This cover closes a wet-running steering servo's gearbox, holds the upper shaft ends and bolts the servo to the car by 4 mm screws on 48.5 × 10 mm, centred at x −0.3 on the joint plane. From the middle of that joint: deck lips of 37.96 × 17.76 mm enter from below, round them a silicone seal in the deck, 38.8 × 18.6 mm along its middle, presses on the cover's rim, with 2 mm screws at (±17.8, ±7.7) reaching 5.5 mm up; a 6 × 10 × 2.5 mm bearing sits at x −10.3, height 8.4 to 10.9, under 206 N, with a split PTFE ring, 6.8 mm across and 0.5 mm thick, and then a 5 × 1 mm O-ring above it on a 5.2 mm neck and a horn turning from 13.4; 3.6 × 1.8 mm pin sleeves start at height 8.3, x 0.7 and 9.7; a 14.9 mm wheel turns at x 0.7 up to height 8.0. The 17.5 mm output wheel carries an arm 3 mm wide, 7.4 mm long from the axis, at height 5.2 to 7.9, which points to −x at mid travel and must stop 90° each way under 1.6 N·m; 50,000 a year.

Seats, stops and mounting tabs in one piece call for moulding, and PA6-GF30 has the stiffness for side walls of 1 to 1.2 mm. They lean 1.5° outside and 0.5° inside, to leave the mould.

The arm bears at about 6.2 mm radius, so a stop takes 1.6 / 0.0062 = 258 N. Each lug is 2 mm thick and meets the arm on a flat 2.2 × 2.05 mm patch, about 57 MPa. A 45° brace carries the push to the side wall, clear of the neighbouring wheel, and a gusset ties the lug to the bearing boss. Its root strength needs a test.

The bearing's seat is 10.01 mm. Above it a 6.9 mm gland squeezes the O-ring's 1 mm cord to 0.85 mm. Its mouth widens to 7.5 mm to lead the ring in, and the split ring closes it from below.

The tabs are 2.6 mm thick, each with a central rib. The case screws cut their threads in 1.65 mm holes, 8 mm deep.

The part in build123d (millimetres):

```python
"""Gear cover."""

import math
from collections import namedtuple
from build123d import *

BODY_L, BODY_W, BODY_R = 40.4, 20.2, 0.7
WALL = 1.2
DRAFT, CORE_DRAFT = 1.5, 0.5
LEAD_IN = 0.3
SCREW_X, SCREW_Y = 17.8, 7.7
SCREW_CLEAR_D, SCREW_PILOT_D, SCREW_PILOT_DEPTH = 2.2, 1.65, 8
REGISTER = 1.2  # mouth of the cover and rebates of the case
Gear = namedtuple("Gear", "module teeth shift width pressure_angle")
MOTOR_PINION, WHEEL_1 = Gear(0.3, 10, 0.3, 1.4, 20), Gear(0.3, 53, -0.3, 1.0, 20)  # 12:64 in module 0.25 is finer than the hobs
PINION_1, WHEEL_2 = Gear(0.3, 12, 0.35, 1.8, 20), Gear(0.3, 48, -0.35, 1.2, 20)
WHEEL_3 = Gear(0.3, 48, -0.1, 2.5, 25)
PINION_3, OUTPUT_WHEEL = Gear(0.4, 13, 0.1, 5.1, 25), Gear(0.4, 42, -0.1, 4.8, 25)
MOTOR_RELIEF = 0.04  # the first mesh stands this much wide, since the motor's seat lies in the other half of the deck's mould


def centre_distance(pinion, wheel):
    return pinion.module * (pinion.teeth + wheel.teeth) / 2


def tip_d(gear):
    return gear.module * (gear.teeth + 2 + 2 * gear.shift)


OUTPUT_X = -10.3
CENTRE_PIN_X = OUTPUT_X + centre_distance(PINION_3, OUTPUT_WHEEL)
END_PIN_X = CENTRE_PIN_X + centre_distance(PINION_1, WHEEL_2)
MOTOR_X = CENTRE_PIN_X + centre_distance(MOTOR_PINION, WHEEL_1) + MOTOR_RELIEF
CENTRE_PIN_L = 15
END_PIN_L = 8
THRUST = 0.1  # a shank stands proud of its wheel as the thrust face
END_PLAY = 0.2
INSERT_L = 1.8
INSERT_SEAT_D = 3.52
INSERT_BOSS_D = 5.8
PINION_1_Z = -2.5
WHEEL_1_Z = PINION_1_Z + THRUST
PINION_3_Z = WHEEL_1_Z + WHEEL_1.width + PINION_1.width
WHEEL_3_Z = PINION_3_Z + PINION_3.width
DECK_INSERT_Z = PINION_1_Z - INSERT_L
COVER_INSERT_Z = WHEEL_3_Z + WHEEL_3.width + THRUST + END_PLAY
END_PIN_Z = 2
UPPER_BEARING_Z = 8.4
Bearing = namedtuple("Bearing", "bore outside width ring")
UPPER_BEARING = Bearing(6, 10, 2.5, 0.5)
SLIP = 0.01  # play of the standing bearing rings on their moulded seats
STOP_ARM_W = 3
GLAND_D = 6.9
GLAND_TOP = 12.6
GLAND_MOUTH_D, GLAND_LEAD = 7.5, 0.35  # the mouth is wider than the stretched ring
NECK_Z = UPPER_BEARING_Z + UPPER_BEARING.width
COVER_L = 41
COVER_X = (BODY_L - COVER_L) / 2  # flush at the motor end, overhanging at the cable end
SHOULDER_Z, STEP_Z, PLATEAU_Z, LABEL_PAD_Z, RING_Z = 9.7, 11.3, 11.8, 12.05, 13
BOSS_D, PLATEAU_W, PLATEAU_END_X, PLATEAU_R = 19.5, 18.2, 13.8, 1.3
LABEL_PAD_X, PIP_R, STEP_R, BLEND_R = 1.4, 2.1, 6.1, 0.5
RING_D, RING_FACE_D, RING_FACE_H, SHAFT_HOLE_D = 13.1, 11, 0.08, 6.4
DIMPLE_AT, DIMPLE_D, DIMPLE_DEPTH, DIMPLE_PIP_D = (-2.1, -5), 2.6, 0.3, 0.9
EDGE_R, FOOT_R = 0.2, 0.3
TAB_SPAN, TAB_W, TAB_T, TAB_R, TAB_DRAFT = 54, 18.6, 2.6, 1.3, 1
MOUNT_L, MOUNT_W, MOUNT_D, MOUNT_SLOT, MOUNT_SLOT_R = 48.5, 10, 4.5, 2.7, 0.4  # standard servo mounting pattern
RIB_W, RIB_H, RIB_SPAN = 1, 1.8, 53.2
SCREW_BOSS_R = 1.7
STOP_LUG_X, STOP_LUG_T, STOP_LUG_Y, STOP_LUG_Z = STOP_ARM_W / 2 + 0.02, 2, 5.2, 5.7
STOP_HEEL_L, STOP_HEEL_T, STOP_BRACE_W, STOP_GUSSET = 3.4, 1.5, 1.7, 2.4  # from a heel at the lug's end the brace runs at 45 degrees, clear of wheel 3
WHEEL_GAP = 0.2  # round the tips of the output wheel
PIN_RELIEF_D = 2.3
UP = (Align.CENTER, Align.CENTER, Align.MIN)
DOWN = (Align.CENTER, Align.CENTER, Align.MAX)
SCREWS = [(x, y) for x in (-SCREW_X, SCREW_X) for y in (-SCREW_Y, SCREW_Y)]


def level(z):
    return Plane.XY.offset(z)


def at_height(part, z):
    """The edges of a part that lie flat at height z."""
    return part.edges().filter_by(Plane.XY).filter_by_position(Axis.Z, z - 0.001, z + 0.001)


def turned(points):
    """A half section of (radius, height) points, ready to revolve about Z."""
    with BuildSketch(Plane.XZ) as section:
        with BuildLine():
            Polyline(*points, close=True)
        make_face()
    return section.sketch


def drafted_boss(d, height, lean=DRAFT, mode=Mode.ADD):
    """A round boss standing on the current plane; d is its size at the foot."""
    return Cone(d / 2, d / 2 - height * math.tan(math.radians(lean)), height, align=UP, mode=mode)


def plateau_outline(inset=0):
    with BuildSketch() as outline:
        with Locations((OUTPUT_X, 0)):
            Rectangle(PLATEAU_END_X - OUTPUT_X - inset, PLATEAU_W - 2 * inset, align=(Align.MIN, Align.CENTER))
        fillet(outline.vertices().group_by(Axis.X)[-1], PLATEAU_R)
    return outline.sketch


def cover_room():
    """The room for the gears inside the cover, with screw bosses, stop lugs, bearing boss and pin bosses standing in it."""
    ceiling, crown = SHOULDER_Z - WALL, PLATEAU_Z - WALL
    coring = plateau_outline(WALL)
    with BuildPart() as room:
        with BuildSketch():
            Rectangle(2 * (SCREW_X + REGISTER), 2 * (SCREW_Y + REGISTER))
        extrude(amount=ceiling, taper=CORE_DRAFT)
        with Locations((OUTPUT_X, 0)):
            drafted_boss(tip_d(OUTPUT_WHEEL) + 2 * WHEEL_GAP, ceiling, CORE_DRAFT)
        with BuildSketch():
            with Locations(*[(x + math.copysign(SCREW_BOSS_R, x), y + math.copysign(SCREW_BOSS_R, y)) for x, y in SCREWS]):
                RectangleRounded(4 * SCREW_BOSS_R, 4 * SCREW_BOSS_R, SCREW_BOSS_R)
        extrude(amount=ceiling, taper=-CORE_DRAFT, mode=Mode.SUBTRACT)
        # coring under the plateau, the round boss and the low step
        extrude(level(ceiling) * coring, amount=crown - ceiling, taper=DRAFT)
        with Locations((OUTPUT_X, 0, ceiling)):
            drafted_boss(BOSS_D - 2 * WALL, crown - ceiling)
        with Locations((MOTOR_X, 0, ceiling)):
            drafted_boss(2 * (STEP_R - WALL), STEP_Z - SHOULDER_Z)
        # bearing boss and pin bosses, tied by a rib
        with Locations((OUTPUT_X, 0, ceiling)):
            drafted_boss(UPPER_BEARING.outside + 2 * WALL, crown - ceiling, -DRAFT, Mode.SUBTRACT)
            Box(END_PIN_X - OUTPUT_X, RIB_W, crown - ceiling, align=(Align.MIN, Align.CENTER, Align.MIN), mode=Mode.SUBTRACT)
        with Locations((CENTRE_PIN_X, 0, ceiling), (END_PIN_X, 0, ceiling)):
            drafted_boss(INSERT_BOSS_D, crown - ceiling, -DRAFT, Mode.SUBTRACT)
        # lugs on which the arm of the output gear bears flat
        with BuildSketch(level(STOP_LUG_Z)):
            for side in (-1, 1):
                with Locations((OUTPUT_X + STOP_LUG_X, side * (STOP_LUG_Y + BODY_W / 2) / 2)):
                    Rectangle(STOP_LUG_T, BODY_W / 2 - STOP_LUG_Y, align=(Align.MIN, Align.CENTER))
        extrude(amount=crown - STOP_LUG_Z, taper=-CORE_DRAFT, mode=Mode.SUBTRACT)
        # behind each lug a brace runs to the side wall; in front, above the arm, a gusset ties it to the bearing boss
        run, knee = BODY_W / 2 - STOP_LUG_Y, STOP_HEEL_L - STOP_BRACE_W
        brace = [(0, 0), (STOP_HEEL_L, 0), (STOP_HEEL_L + run, run), (knee + run, run), (knee + STOP_HEEL_T, STOP_HEEL_T), (0, STOP_HEEL_T)]
        gusset = [(0, 0), (0, STOP_GUSSET), (-STOP_GUSSET, 0)]
        for corners, z in ((brace, STOP_LUG_Z), (gusset, ceiling)):
            with BuildSketch(level(z)):
                for side in (-1, 1):
                    with Locations((OUTPUT_X + STOP_LUG_X, side * STOP_LUG_Y)):
                        Polygon(*[(x, side * y) for x, y in corners[::side]], align=None)
            extrude(amount=crown - z, taper=-CORE_DRAFT, mode=Mode.SUBTRACT)
    return room.part


def mounting_tabs():
    """Both tabs as one slab, with four holes that open outward."""
    with BuildPart() as tabs:
        with BuildSketch() as outline:
            with Locations((COVER_X, 0)):
                RectangleRounded(TAB_SPAN, TAB_W, TAB_R)
                with GridLocations(MOUNT_L, MOUNT_W, 2, 2):
                    Circle(MOUNT_D / 2, mode=Mode.SUBTRACT)
                with GridLocations(TAB_SPAN, MOUNT_W, 2, 2):
                    Rectangle(TAB_SPAN - MOUNT_L, MOUNT_SLOT, mode=Mode.SUBTRACT)
            fillet([v for v in outline.vertices() if abs(abs(abs(v.Y) - MOUNT_W / 2) - MOUNT_SLOT / 2) < 0.001], MOUNT_SLOT_R)
        extrude(amount=TAB_T)
        draft(tabs.faces().filter_by(Plane.XY, reverse=True), Plane.XY, TAB_DRAFT)
    return tabs.part


room, tabs = cover_room(), mounting_tabs()
with BuildPart() as cover:
    # on a wide block: round boss and plateau, label pad with its half round, low step, and the blend round their foot
    Box(TAB_SPAN, 2 * BODY_W, SHOULDER_Z, align=UP)
    extrude(level(SHOULDER_Z) * plateau_outline(), amount=LABEL_PAD_Z - SHOULDER_Z, taper=DRAFT)
    fillet(at_height(cover, LABEL_PAD_Z), EDGE_R)
    with Locations((OUTPUT_X, 0, SHOULDER_Z)):
        drafted_boss(BOSS_D, PLATEAU_Z - SHOULDER_Z)
    with BuildSketch(level(PLATEAU_Z)):
        with Locations((LABEL_PAD_X, 0)):
            Rectangle(BODY_L, BODY_W, align=(Align.MAX, Align.CENTER))
            Circle(PIP_R, mode=Mode.SUBTRACT)
    extrude(amount=LABEL_PAD_Z - PLATEAU_Z, mode=Mode.SUBTRACT)
    flanks = cover.edges().filter_by(Plane.XY, reverse=True).filter_by_position(Axis.Z, SHOULDER_Z, PLATEAU_Z)
    fillet(flanks.filter_by_position(Axis.X, OUTPUT_X + WALL, OUTPUT_X + BOSS_D / 4), BLEND_R)
    fillet([e for e in at_height(cover, PLATEAU_Z) if e.center().X < LABEL_PAD_X - 2 * PIP_R], EDGE_R)
    with Locations((MOTOR_X, 0, SHOULDER_Z)):
        drafted_boss(2 * STEP_R, STEP_Z - SHOULDER_Z)
    fillet(at_height(cover, STEP_Z).filter_by(GeomType.CIRCLE), EDGE_R)
    fillet(cover.faces().filter_by(Plane.XY).group_by(Axis.Z)[1][0].inner_wires()[0].edges(), FOOT_R)
    # the block is cut down to the walls, into which the boss's blend runs out
    with BuildSketch():
        with Locations((COVER_X, 0)):
            RectangleRounded(COVER_L, BODY_W, BODY_R)
    extrude(amount=RING_Z, taper=DRAFT, mode=Mode.INTERSECT)
    # ring round the shaft
    with BuildSketch(level(PLATEAU_Z)):
        with Locations((OUTPUT_X, 0)):
            Circle(RING_D / 2)
    extrude(amount=RING_Z - RING_FACE_H - PLATEAU_Z, taper=DRAFT)
    fillet(at_height(cover, RING_Z - RING_FACE_H), EDGE_R)
    fillet([e for e in at_height(cover, PLATEAU_Z).filter_by(GeomType.CIRCLE) if abs(e.radius - RING_D / 2) < 0.001], FOOT_R)
    with Locations((OUTPUT_X, 0, RING_Z)):
        Cylinder(RING_FACE_D / 2, RING_FACE_H, align=DOWN)
    # dimple
    with BuildSketch(level(PLATEAU_Z)):
        with Locations(DIMPLE_AT):
            Circle(DIMPLE_D / 2)
    extrude(amount=-DIMPLE_DEPTH, taper=45, mode=Mode.SUBTRACT)
    with Locations((*DIMPLE_AT, PLATEAU_Z - DIMPLE_DEPTH)):
        Cone(DIMPLE_PIP_D / 2, DIMPLE_PIP_D / 3, DIMPLE_DEPTH, align=UP)
    # mounting tabs with open holes, and their ribs
    add(tabs)
    fillet([e for e in at_height(cover, TAB_T).filter_by(Axis.Y) if abs(e.center().X - COVER_X) < COVER_L / 2], FOOT_R)
    with BuildSketch(Plane.XZ):
        with Locations((COVER_X, TAB_T)):
            Polygon((-RIB_SPAN / 2, 0), (RIB_SPAN / 2, 0), (COVER_L / 2 - WALL / 2, RIB_H), (WALL / 2 - COVER_L / 2, RIB_H), align=None)
    extrude(amount=RIB_W / 2, both=True)
    # inside
    add(room, mode=Mode.SUBTRACT)
    ceiling, seat_top, seat_r = SHOULDER_Z - WALL, NECK_Z + END_PLAY, (UPPER_BEARING.outside + SLIP) / 2
    shaft_way = turned([(0, ceiling), (seat_r + LEAD_IN, ceiling), (seat_r, ceiling + LEAD_IN), (seat_r, seat_top),
                        (GLAND_MOUTH_D / 2, seat_top), (GLAND_D / 2, seat_top + GLAND_LEAD),
                        (GLAND_D / 2, GLAND_TOP), (SHAFT_HOLE_D / 2, GLAND_TOP), (SHAFT_HOLE_D / 2, RING_Z), (0, RING_Z)])
    revolve(Pos(OUTPUT_X, 0) * shaft_way, Axis((OUTPUT_X, 0, 0), (0, 0, 1)), mode=Mode.SUBTRACT)
    with Locations((CENTRE_PIN_X, 0, ceiling), (END_PIN_X, 0, ceiling)):
        Cylinder(INSERT_SEAT_D / 2, COVER_INSERT_Z + INSERT_L - ceiling, align=UP, mode=Mode.SUBTRACT)
    for x, pin_top in ((CENTRE_PIN_X, DECK_INSERT_Z + CENTRE_PIN_L), (END_PIN_X, END_PIN_Z + END_PIN_L)):
        with Locations((x, 0, ceiling)):
            Cylinder(PIN_RELIEF_D / 2, pin_top + END_PLAY - ceiling, align=UP, mode=Mode.SUBTRACT)
    with Locations(*SCREWS):
        Cylinder(SCREW_PILOT_D / 2, SCREW_PILOT_DEPTH, align=UP, mode=Mode.SUBTRACT)
        Cone(SCREW_CLEAR_D / 2, SCREW_PILOT_D / 2, LEAD_IN, align=UP, mode=Mode.SUBTRACT)

result = cover.part
```
